A toy robot's right forearm is a hollow clamshell with a claw, closed around the elbow pin. This is its upper shell. Origin on the elbow axis at the forearm's centre; x positive away from the claw, y outward, z up from the seam, mm.

- Elbow pin: 5.6 diameter, entering from −y and ending at y 3.4. It has a 7.4 flange and two tabs, 2.8 thick and reaching x ±5, between y −3.4 and −0.8.
- O-ring on the pin, 5.5 × 1.5, to be squeezed by about a fifth.
- Travel: 75° up and 35° down from square, against firm stops.
- Lower shell: a 2.2 × 6.5 tapping screw comes up at x −14, its head seated at z −1.6. A 2.5 peg at x −42 rises to z 8.6. Its thumb is 8 wide, on the centre line.
- The claw, about 60 from the elbow, holds a 10 g card.
- 60,000 a year.

The seam passes through the elbow axis, so each bearing is an open half bore, 5.8 mm across, that the mould forms without a core. ABS with a 1.5 mm wall suits the shell.

Two bearing blocks leave a 3 mm gap for the pin's flange, which traps the arm once the shells are closed. The outer block has an 8 mm seat for the O-ring: (8 − 5.6)/2 = 1.2 mm for a 1.5 mm cord, a fifth of squeeze. A wedge under the roof meets one tab at 75° and the other at 35°.

The screw cuts into a drafted pilot, 1.8 mm across at the seam and 1.7 mm at the screw's tip, in a boss at x −14, close to the elbow, where the load is. A socket at x −42 takes the peg and lines up the far end.

Two fingers, 5 mm wide, stand either side of the centre line, opposite the thumb. The end wall below them leans the other way, so they release without a slide.

The part in FreeCAD (millimetres):

```python
"""Right forearm top."""

import math
import FreeCAD as App
import Part
from FreeCAD import Vector

FAIR = "fair"
THIN_WALL = 1.5
DRAFT = 1.0
RIB_DRAFT = 0.6
PLAY = 0.15
ELBOW_D = 5.6
ELBOW_END = 3.4
ELBOW_FLANGE_D = 7.4
ELBOW_FLANGE = (-3.4, -0.8)
ELBOW_TAB_W = 2.8
RING_SEAT_D = 8
RING_SEAT_END = 1.5
ELBOW_STOPS = (-35, 75)  # forearm below and above square
FOREARM = [(7, 5.6, 7.2, 1.8), (-6, 8.3, 9.2, 2.8), (-20, 11.1, 11.2, 1.9), (-34, 13.2, 12.8, 0.9), (-43, 13.4, 12.9, 0.9), (-51, 13.1, 12.6, 0.9)]  # x, half width, half height, facet beside the seam
CUFF_X, CLAW_TOP, CLAW_L, CLAW_T, CLAW_HOOK = -34, 10, 9, 2.8, 6.6
FINGERS = [(4.2, 5), (-4.2, 5)]  # middle, width
FOREARM_STUDS = [(-10.5, 11, 6.4, 8, 10.9), (-10.5, 6.6, 1.8, 10, 11.5), (-41.5, 8.5, 5.6, 12, 14)]  # x, length, width, foot, top
FOREARM_SCREW_X, FOREARM_PEG_X, FOREARM_PEG_D = -14, -42, 2.5
SMALL_SCREW_D = 2.2


def slope(degrees):
    return math.tan(math.radians(degrees))


def unit(v):
    return Vector(v).normalize()


def spot(axis, w, u, v):
    """The point (u, v) of a section that lies across an axis at w."""
    return Vector(*{"x": (w, u, v), "y": (u, w, v), "z": (u, v, w)}[axis])


def box(u0, u1, v0, v1, *radius):
    return [(u0, v0, *radius), (u1, v0, *radius), (u1, v1, *radius), (u0, v1, *radius)]


def both_sides(half):
    """An outline that is symmetric about u = 0."""
    return half + [(-p[0], *p[1:]) for p in reversed(half) if p[0]]


def grown(points, by):
    """An outline moved outward, or inward if by is negative."""
    flat = [Vector(p[0], p[1], 0) for p in points]
    way = math.copysign(1, sum(a.cross(b).z for a, b in zip(flat, flat[1:] + flat[:1])))
    out = []
    for i, p in enumerate(points):
        come, go = unit(flat[i] - flat[i - 1]), unit(flat[(i + 1) % len(flat)] - flat[i])
        normal = Vector(come.y + go.y, -come.x - go.x, 0) * way
        moved = flat[i] + normal * (by / (1 + come.dot(go)))
        rest = () if len(p) == 2 else (max(p[2] + by * math.copysign(1, come.cross(go).z * way), 0.3),)
        out.append((moved.x, moved.y, *rest))
    return out


def outline(axis, w, points):
    """The closed wire of an outline, across an axis at w."""
    at = [spot(axis, w, *p[:2]) for p in points]
    corners, count = {}, len(points)
    for i, p in enumerate(points):
        if len(p) == 2:
            corners[i] = [at[i]]
        elif FAIR not in p:
            back, on = at[i - 1] - at[i], at[(i + 1) % count] - at[i]
            half = back.getAngle(on) / 2
            cut = min(p[2] / math.tan(half), 0.47 * back.Length, 0.47 * on.Length)
            middle = unit(unit(back) + unit(on)) * (cut * (1 - math.sin(half)) / math.cos(half))
            corners[i] = [at[i] + unit(back) * cut, at[i] + middle, at[i] + unit(on) * cut]
    edges, marks = [], list(corners)
    for i, j in zip(marks, marks[1:] + [marks[0] + count]):
        if len(corners[i]) == 3:
            edges.append(Part.Arc(*corners[i]).toShape())
        run = [corners[i][-1], *(at[k % count] for k in range(i + 1, j)), corners[j % count][0]]
        edges.append(Part.LineSegment(*run).toShape() if len(run) == 2 else Part.Arc(*run).toShape())
    return Part.Wire(edges)


def lofted(axis, sections, ruled=True):
    """A solid through outlines, each given as (w, points)."""
    return Part.makeLoft([outline(axis, w, points) for w, points in sections], True, ruled, False, 8)


def drafted(axis, points, root, tip, draft=DRAFT, true_at=None):
    """A prism that narrows from its root to its tip; the outline holds at the tip, or at true_at."""
    lean = slope(draft) * math.copysign(1, tip - root)
    return lofted(axis, [(w, grown(points, ((tip if true_at is None else true_at) - w) * lean)) for w in (root, tip)])


def post(axis, u, v, d, root, tip, draft=RIB_DRAFT):
    """A round post or core pin, d across at its tip."""
    base, way = spot(axis, root, u, v), spot(axis, tip - root, 0, 0)
    high = abs(tip - root)
    if draft:
        return Part.makeCone(d / 2 + high * slope(draft), d / 2, high, base, way)
    return Part.makeCylinder(d / 2, high, base, way)


def above(z):
    return Part.makeBox(200, 200, 60, Vector(-100, -100, z))


def slot(x, long, wide, z):
    """The wire of a slot along x, its middle at (x, 0, z)."""
    r, c = wide / 2, (long - wide) / 2
    return Part.Wire([
        Part.LineSegment(Vector(x - c, -r, z), Vector(x + c, -r, z)).toShape(),
        Part.Arc(Vector(x + c, -r, z), Vector(x + c + r, 0, z), Vector(x + c, r, z)).toShape(),
        Part.LineSegment(Vector(x + c, r, z), Vector(x - c, r, z)).toShape(),
        Part.Arc(Vector(x - c, r, z), Vector(x - c - r, 0, z), Vector(x - c, -r, z)).toShape(),
    ])


def forearm_section(half, high, facet, low):
    """Half a shell's outline: its sides lean in from an upright facet at the seam."""
    return both_sides([(half - low * 0.05, low), (half - facet * 0.05, facet), (half * 0.62, high * 0.88, high * 0.6), (0, high, FAIR)])


def forearm_form(wall=0.0):
    """The half above the seam and a little below it, or with a wall the room inside it."""
    low = -1 if wall else -0.5
    shell = lofted("x", [(x + math.copysign(1, x) * (x in (FOREARM[0][0], FOREARM[-1][0])), forearm_section(half - wall, high - wall, facet - wall / 5, low)) for x, half, high, facet in FOREARM], ruled=False)
    return shell.common(drafted("z", box(FOREARM[-1][0] + wall, FOREARM[0][0] - wall, -20, 20), -2, 16, 2, 0))


def claw_profile():
    end, top = FOREARM[-1][0], CLAW_TOP
    return [(end + 1.5, top), (end - CLAW_L, top - 0.6, 2), (end - CLAW_L - 0.6, top - CLAW_HOOK), (end - CLAW_L + CLAW_T - 0.8, top - CLAW_HOOK), (end - CLAW_L + CLAW_T - 0.4, top - CLAW_T - 0.3, 1), (end + 1.5, top - CLAW_T)]


def claw_reliefs(claws):
    """Under each claw the end wall leans the other way."""
    end, top = FOREARM[-1][0], CLAW_TOP
    return [drafted("z", box(end - 1, end + 0.3, y - w / 2 + 0.1, y + w / 2 - 0.1), -1, top - CLAW_T - 0.05, DRAFT) for y, w in claws]


def elbow_stop():
    """A wedge under the roof; one tab meets each of its faces."""
    low, high = ELBOW_STOPS
    apex = ELBOW_TAB_W / 2 / math.sin(math.radians(180 + low - high) / 2)

    def ray(angle, length):
        return Vector(math.cos(math.radians(angle)), math.sin(math.radians(angle)), 0) * length

    tip = ray((high + 180 + low) / 2, apex)
    wedge = [(p.x, p.y) for p in (tip, tip + ray(high, 8), tip + ray(high, 8) + ray(180 + low, 11), tip + ray(180 + low, 11))]
    return drafted("y", wedge, ELBOW_FLANGE[0] - 1, ELBOW_FLANGE[1] + 1, 0).cut(post("y", 0, 0, ELBOW_FLANGE_D + 0.4, -9, 9, 0))


def forearm_half():
    """A half of the right forearm, drawn above its seam; the elbow pin comes in from -y."""
    form = forearm_form()
    half = form.cut(drafted("z", box(CUFF_X - 0.7, CUFF_X + 0.7, -20, 20), -1, 20, -2, 0).cut(forearm_form(0.5)))
    for x, long, wide, foot, top in FOREARM_STUDS:
        inset = 2 * (top - foot) * slope(12)
        half = half.fuse(Part.makeLoft([slot(x, long, wide, foot), slot(x, long - inset, wide - inset, top)], True, True))
    pad = drafted("z", box(FOREARM[-1][0] + 0.8, CUFF_X - 2.2, -6, 6, 2.5), 10, 16, 6)
    half = half.fuse(pad.common(form.translated(Vector(0, 0, 0.6))))
    half = half.cut(forearm_form(THIN_WALL))
    for relief in claw_reliefs(FINGERS):
        half = half.cut(relief)
    for y, w in FINGERS:
        claw = drafted("y", claw_profile(), y - w, y + w, 0)
        half = half.fuse(claw.common(drafted("z", box(-70, -40, y - w / 2, y + w / 2), 0, 14, DRAFT, 8)))

    # Elbow bearings with the ring's seat and the stop, a screw from below and a locating peg
    within = forearm_form(THIN_WALL / 2)
    outer, inner = ELBOW_FLANGE[0] - 0.2, ELBOW_FLANGE[1] + 0.2
    for y0, y1 in ((-9, outer), (inner, ELBOW_END - 0.4)):
        half = half.fuse(drafted("z", box(-5.4, 7, y0, y1), 12, -0.8, RIB_DRAFT, 0).common(within))
    half = half.fuse(elbow_stop().common(within))
    half = half.common(above(0))  # the seam
    half = half.cut(post("y", 0, 0, ELBOW_D + 0.2, -12, ELBOW_END + 0.2, 0))
    half = half.cut(post("y", 0, 0, RING_SEAT_D, inner - 0.1, RING_SEAT_END, 0))
    screw, x = FOREARM_SCREW_X, FOREARM_PEG_X
    half = half.fuse(post("z", screw, 0, 2.1 * SMALL_SCREW_D, 16, 0).common(within))
    half = half.fuse(post("z", x, 0, FOREARM_PEG_D + 2.2, 16, 5).common(within))
    half = half.cut(post("z", screw, 0, 0.73 * SMALL_SCREW_D, -1, 8.8))
    half = half.cut(post("z", x, 0, FOREARM_PEG_D + PLAY, 4, 16, 0).common(forearm_form(THIN_WALL + 0.1)))
    return half


result = forearm_half()
Part.show(result)
```
